- Keeps the fuselage of a survey aircraft in shape at the wing's trailing edge, and carries the rear end of the avionics tray.
- Datum: centre plane, at the height of the propeller shaft.
- Shell inside at the frame's middle: 72.6 mm to each side, 80.6 up, 87.8 down. Top and bottom close in by 3° towards the sides. Corner radii: 11.3 upper, 20 lower. The shell narrows aft by 0.07 mm per mm a side, its top falls by 0.07 and its bottom rises by 0.12.
- Seam strips, 24 mm wide and 1.4 thick, lie on the shell along the centre line at top and bottom. Each has a 5 mm hole at the frame.
- Tray: 4 mm thick, upper face 30 mm below the datum, with a tab 40 mm wide.
- Leads to the tail pass between 10 and 22 mm above the datum, up to 38 mm off centre.
- Load: about 10 N down from the tray in a hard landing.
- Yearly need: 150.

Ten newtons is little, so this frame is mainly there to hold the shell's shape. I laser-cut it from 4 mm plywood. Its edge is square while the shell tapers, so I draw the outline to the smaller of its two faces, less the glue line. It then slides in without sanding.

The window is about 105 mm wide and 80 high, with 20 mm corners, and leaves a rim of 18 to 20 mm at the sides and top. All the tail leads pass through it with room to spare. Its sill lies 20 mm below the datum, which keeps nearly 10 mm of wood above the tray's slot. The slot is 40.2 x 4.3 mm for a 40 x 4 mm tab.

At top and bottom the edge is notched for the seam strips. In the middle of each notch a tab 2.8 mm wide remains. Its section of 2.8 x 4 mm measures 4.9 mm corner to corner, so it enters the strip's 5 mm hole and sets the frame's place.

The model, in CadQuery:

```python
"""Rear frame. Ring frame at the wing's trailing edge"""

import math
import cadquery as cq

HULL_WALL = 1.5
GLUE = 0.15  # bond line between a skin and what it covers
PLAY = 0.1  # round a tab, pin or tube that is bonded in plywood
PLY = 4
HULL_FROM = 154
HULL_TO = 1640
WING_X, ROOT_Y, SIDE_ANGLE = 441, 101, 4
SIDE_TAPER = math.tan(math.radians(SIDE_ANGLE))
WIDEST = 385
SIDE_LINE = [(HULL_FROM, 85, 0), (WIDEST, ROOT_Y + (WING_X - WIDEST) * SIDE_TAPER, 55), (HULL_TO, ROOT_Y - (HULL_TO - WING_X) * SIDE_TAPER, 0)]
DECK_LINE = [(HULL_FROM, 45, 0), (436, 72, 40), (530, 102, 50), (660, 98, 60), (840, 80, 60), (HULL_TO, 68, 0)]
BELLY_Z, SKID_Z = -105, -8  # depth of the fuselage
KEEL_LINE = [(HULL_FROM, -56, 0), (225, BELLY_Z, 40), (700, BELLY_Z, 120), (1480, SKID_Z, 50), (HULL_TO, SKID_Z, 0)]
SHOULDER_LINE = [(HULL_FROM, 14, 0), (700, 14, 120), (HULL_TO, 5, 0)]  # radius of the upper corners
CHINE_LINE = [(HULL_FROM, 24, 0), (700, 24, 120), (HULL_TO, 5, 0)]  # radius of the lower corners
CROWN = math.tan(math.radians(3))  # draft of deck and belly from the seam
SEAM_STRIP, STRIP_HOLE = (24, 1.4), 5
REAR_FRAME_X = 826
FRAME_RIM = 20
TAB = 40
AVIONICS_Z = -30


def faired(line, x):
    """The size that a fuselage line has at x."""
    slope = (line[1][1] - line[0][1]) / (line[1][0] - line[0][0])
    size = line[0][1] + slope * (x - line[0][0])
    for (knee, here, blend), (end, there, _) in zip(line[1:], line[2:]):
        turn, past = (there - here) / (end - knee) - slope, x - knee
        size += turn * (max(past, 0) if abs(past) > blend else (past + blend) ** 2 / (4 * blend))
        slope += turn
    return size


def rise(line, x):
    return faired(line, x + 0.5) - faired(line, x - 0.5)


def inset_line(line, x, inset):
    return faired(line, x) + inset * math.hypot(1, rise(line, x))


def station(x, inset=0):
    """Half width, keel, deck and the two corner radii of the fuselage."""
    return (inset_line(SIDE_LINE, x, -inset), inset_line(KEEL_LINE, x, inset), inset_line(DECK_LINE, x, -inset),
            faired(CHINE_LINE, x) - inset, faired(SHOULDER_LINE, x) - inset)


def inside(x, thickness, inset=HULL_WALL + GLUE):
    """The largest station that a square-edged frame at x can have."""
    faces = zip(station(x - thickness / 2, inset), station(x + thickness / 2, inset))
    return [pick(pair) for pick, pair in zip((min, max, min, max, max), faces)]


def hull_outline(sizes, thickness):
    """A plate with the whole outline of a station, where y is up."""
    half, keel, deck, chine, shoulder = sizes
    low, high = keel + half * CROWN, deck - half * CROWN
    return (
        cq.Workplane("XY")
        .polyline([(0, keel), (half, low), (half, high), (0, deck), (-half, high), (-half, low)])
        .close()
        .extrude(thickness / 2, both=True)
        .edges("|Z").edges(">X or <X").edges("<Y").fillet(chine)
        .edges("|Z").edges(">X or <X").edges(">Y").fillet(shoulder)
    )


LINING = HULL_WALL + GLUE  # how far inside the skin a lining lies


def strip_notch(x, thickness, out):
    """What the keel strip (-1) or the deck strip (1) takes from a frame; a thin frame keeps a tab for the strip's hole."""
    _, keel, deck, _, _ = inside(x, thickness, LINING + SEAM_STRIP[1] + PLAY / 2)
    half, floor = SEAM_STRIP[0] / 2 + PLAY, deck if out > 0 else keel
    notch = (
        cq.Workplane("XY")
        .polyline([(y, floor - out * abs(y) * CROWN) for y in (-half, 0, half)] + [(half, floor + out * 5), (-half, floor + out * 5)])
        .close()
        .extrude(thickness, both=True)
    )
    if thickness < STRIP_HOLE:
        tab = math.sqrt(STRIP_HOLE ** 2 - thickness ** 2) - 2 * PLAY
        notch = notch.cut(cq.Workplane("XY").box(tab, 300, 4 * thickness))
    return notch


sizes = inside(REAR_FRAME_X, PLY)
half, _, deck, _, _ = sizes
low, high = AVIONICS_Z + 10, deck - FRAME_RIM

window = (
    cq.Workplane("XY")
    .box(2 * (half - FRAME_RIM), high - low, 2 * PLY)
    .edges("|Z").fillet(FRAME_RIM)
    .translate((0, (low + high) / 2, 0))
)
# slot for the tab of the avionics tray
slot = (
    cq.Workplane("XY")
    .box(TAB + 2 * PLAY, PLY + 3 * PLAY, 2 * PLY)
    .translate((0, AVIONICS_Z - PLY / 2, 0))
)

result = (
    hull_outline(sizes, PLY)
    .cut(window)
    .cut(slot)
    .cut(strip_notch(REAR_FRAME_X, PLY, -1))
    .cut(strip_notch(REAR_FRAME_X, PLY, 1))
)
```
